This part joins the piston of an air gripper to its three jaws, turning 4.2 mm of axial travel into equal radial travel. Yearly need: 2,000.

Heights from the mounting face, piston forward, jaws open:
- Bearing bore 10.01, from 20.8 to 27.8, with a 10 × 1.5 O-ring at 25.5.
- Chamber 17 in diameter, floor 27.8, cover underside 40. Pockets 7 wide reach radius 15.5.
- Jaw grooves at 120°: roof at radius 9, height 38.83, falling outward at 45°. Groove 6 wide, 2.4 deep; throat 3.2; lips 2.3 thick.
- Piston: 10 mm spigot bore, seat at 17.8. An M5 bolt reaches 7.2 past the seat.

It then moves down 4.2. The drive gives 563 N up and 508 N down, and one jaw may take it all. The stem stands in damp air. It enters from the front; the jaws are then pushed onto it one by one. We grind with plain wheels only.

The stem slides in damp air and the cams rub under load, so the part is stainless 420, hardened. It is turned, its head is milled, and stem and cams are ground. Stem and cams are one piece, with no joint to work loose.

Each cam is 5.6 wide on a 2.8 web, and its flange is 2.3 thick, 0.1 less than the groove. The undercuts are open at the side and both ends, so a plain wheel reaches them. A 60° ramp on each toe lets the jaw's lips slip underneath at assembly.

The 7 mm head keeps about 0.5 mm from the cover when up and from the chamber floor when down.

The stem is 9.97 for its bore, with a 9.4 relief under the head where the wheel runs out. Its end tapers at 20° over 1.2 mm to pass the O-ring. The M5 thread is 8.5 deep for the bolt's 7.2.

CAD program (FreeCAD, mm):

```python
"""Wedge. Origin: on the axis, under the head. The stem and three T cams are one piece"""

import FreeCAD as App
import Part
from FreeCAD import Vector
from math import hypot, radians, tan

STROKE = 4.2                    # leaves each jaw its rated 4 after the cams' play and the coats
JAW_ANGLES = (0, 120, 240)
PITCH = {2: 0.4, 4: 0.7, 5: 0.8}
DRILL_POINT = 140
THREAD_SINK = 1.1               # countersink of a tapped hole, times its size
SEAL_LEAD, SEAL_LEAD_ANGLE = 1.2, 20    # ramps that O-rings pass, to ISO 3601-2
HARD_COAT = 0.03                # on the body; half of it grows out of each face, so slots and bores are cut that much larger
STEM_BORE_D = 10
RING_Z, RING_T = 2, 1.5
CAP_Z = RING_Z + RING_T
CAP_FLOOR_T = 2.1
PISTON_H = 11
PISTON_Z = CAP_Z + CAP_FLOOR_T + STROKE
BORE_TOP = PISTON_Z + PISTON_H
SPIGOT_L = 3
PISTON_BOLT = 5
GUIDE_Z = 30.5                                  # floor of the T-slots
FOOT_H = 6
GUIDE_PLAY = 0.03                               # the jaws are ground to the coated slots, so the play comes off the jaw
SLOT_H = FOOT_H + HARD_COAT
JAW_FOOT_H = FOOT_H - GUIDE_PLAY
JAW_R, JAW_Z = 9, GUIDE_Z + (SLOT_H - JAW_FOOT_H) / 2   # the nose and the sole of an open jaw
CAM_SLOPE = 45                                  # jaw travel equals piston travel
ROOF_H = 8.3                                    # where the roof leaves the nose
GROOVE_W, GROOVE_H = 6, 2.4
THROAT_W, LIP_T = 3.2, 2.3
CAM_PLAY, CAM_SIDE_PLAY = 0.1, 0.4              # the groove is not ground; the air takes up the play in either grip
CAM_W, WEB_W = GROOVE_W - CAM_SIDE_PLAY, THROAT_W - CAM_SIDE_PLAY
UNDERCUT_DEPTH = GROOVE_H + LIP_T + 0.4         # the undercuts are open at the side and at both ends, for a plain wheel
HEAD_RISE = 2                                   # underside of the head above the soles of the open jaws
HEAD_H, TOE_R, ARM_FILLET = 7, 13, 3.5
TOE_H, TOE_SLOPE = 4.7, 60                      # ramp on a cam's back, which lets the lips slip under its toe
TOE_CORNER_R = 0.5                              # leads the cam into its groove
RAMP_R = JAW_R + (ROOF_H - HEAD_RISE - TOE_H) / tan(radians(CAM_SLOPE))
COLLAR_D, COLLAR_H = 12, 2
WEDGE_Z = JAW_Z + HEAD_RISE
STEM_D = STEM_BORE_D - 0.03
STEM_L = WEDGE_Z - (BORE_TOP - SPIGOT_L)
RELIEF_D, RELIEF_W = 9.4, 1                     # run-out for the grinding wheel
STEM_THREAD_L, STEM_DRILL_L = 8.5, 10
SEAL_RISE = SEAL_LEAD * tan(radians(SEAL_LEAD_ANGLE))

X, Y, Z = Vector(1, 0, 0), Vector(0, 1, 0), Vector(0, 0, 1)


def point_length(d):
    return d / 2 / tan(radians(DRILL_POINT / 2))


def roof_plane(nose_r, depth=0):
    """The roof of a cam groove: x runs down the slope, z points away from the roof, into the wedge."""
    slope = App.Rotation(Y, CAM_SLOPE) * App.Rotation(X, 180)
    return App.Placement(Vector(nose_r, 0, ROOF_H) + slope.multVec(Vector(0, 0, depth)), slope)


def cam_plane(angle, depth=0):
    """The roof plane of the open jaw at that angle, in the wedge's coordinates."""
    return App.Placement(Vector(0, 0, -HEAD_RISE), App.Rotation(Z, angle)) * roof_plane(JAW_R, depth)


def ramp_r(z):
    """The radius of the ramp on a cam's toe, at that height of the wedge."""
    return RAMP_R + (TOE_H - z) / tan(radians(TOE_SLOPE))


def profile(points, y=0):
    """A face parallel to the XZ plane, from its (x, z) corners."""
    corners = [Vector(x, y, z) for x, z in points]
    return Part.Face(Part.makePolygon(corners + corners[:1]))


def tapped_hole(d, thread_l, drill_l, sink_d=None):
    """A blind thread from z = 0 down, with its countersink and the tap drill's point."""
    core, sink = (d - PITCH[d]) / 2, ((sink_d or THREAD_SINK * d) - d) / 2
    return profile([(0, 0), (0, -drill_l - point_length(2 * core)), (core, -drill_l), (core, -thread_l),
                    (d / 2, -thread_l), (d / 2, -sink), (d / 2 + sink, 0)]).revolve(Vector(), Z, 360)


def upright_edges(shape, height):
    """The edges that run from z = 0 to that height."""
    return [e for e in shape.Edges if abs(e.CenterOfMass.z - height / 2) < 1e-3]


def axis_distance(edge):
    return hypot(edge.CenterOfMass.x, edge.CenterOfMass.y)


def wedge_arms(height, collar):
    """The three arms of the wedge's head, with or without the collar between them."""
    parts = [Part.makeBox(TOE_R, CAM_W, height, Vector(0, -CAM_W / 2, 0)).rotated(Vector(), Z, a)
             for a in JAW_ANGLES]
    if collar:
        parts.append(Part.makeCylinder(COLLAR_D / 2, height))
    plan = parts[0].fuse(parts[1:]).removeSplitter()
    return plan.makeFillet(ARM_FILLET, [e for e in upright_edges(plan, height) if axis_distance(e) < TOE_R / 2])


arms, collar = wedge_arms(HEAD_H, False), wedge_arms(COLLAR_H, True)
bolt_hole = tapped_hole(PISTON_BOLT, STEM_THREAD_L, STEM_DRILL_L)
wedge = arms.fuse(collar).removeSplitter()
wedge = wedge.makeFillet(TOE_CORNER_R, [e for e in upright_edges(wedge, HEAD_H) if axis_distance(e) > TOE_R])

# backs of the cams, which push the jaws open
back = Part.makeBox(2 * TOE_R, 2 * CAM_W, HEAD_H, Vector(-TOE_R, -CAM_W, -HEAD_H))
wedge = wedge.cut([back.transformed(cam_plane(a, CAM_PLAY / 2).toMatrix()) for a in JAW_ANGLES])

# ramps on the toes
ramp = profile([(ramp_r(0), 0), (ramp_r(0), HEAD_H), (ramp_r(HEAD_H), HEAD_H)], -CAM_W).extrude(Vector(0, 2 * CAM_W, 0))
wedge = wedge.cut([ramp.rotated(Vector(), Z, a) for a in JAW_ANGLES])

# undercuts, whose upper faces pull the jaws shut
top = GROOVE_H - CAM_PLAY / 2
undercuts = [Part.makeBox(2 * TOE_R, TOE_R - WEB_W / 2, UNDERCUT_DEPTH - top, Vector(-TOE_R, y, 0))
             for y in (-TOE_R, WEB_W / 2)]
wedge = wedge.cut([u.transformed(cam_plane(a, top).toMatrix()) for a in JAW_ANGLES for u in undercuts])

# stem
stem = profile([(0, 0), (0, -STEM_L), (STEM_D / 2 - SEAL_RISE, -STEM_L), (STEM_D / 2, SEAL_LEAD - STEM_L),
                (STEM_D / 2, -RELIEF_W), (RELIEF_D / 2, -RELIEF_W), (RELIEF_D / 2, 0)]).revolve(Vector(), Z, 360)
wedge = wedge.fuse(stem).removeSplitter()
wedge = wedge.cut(bolt_hole.rotated(Vector(), X, 180).translated(Vector(0, 0, -STEM_L)))

result = wedge
Part.show(result)
```
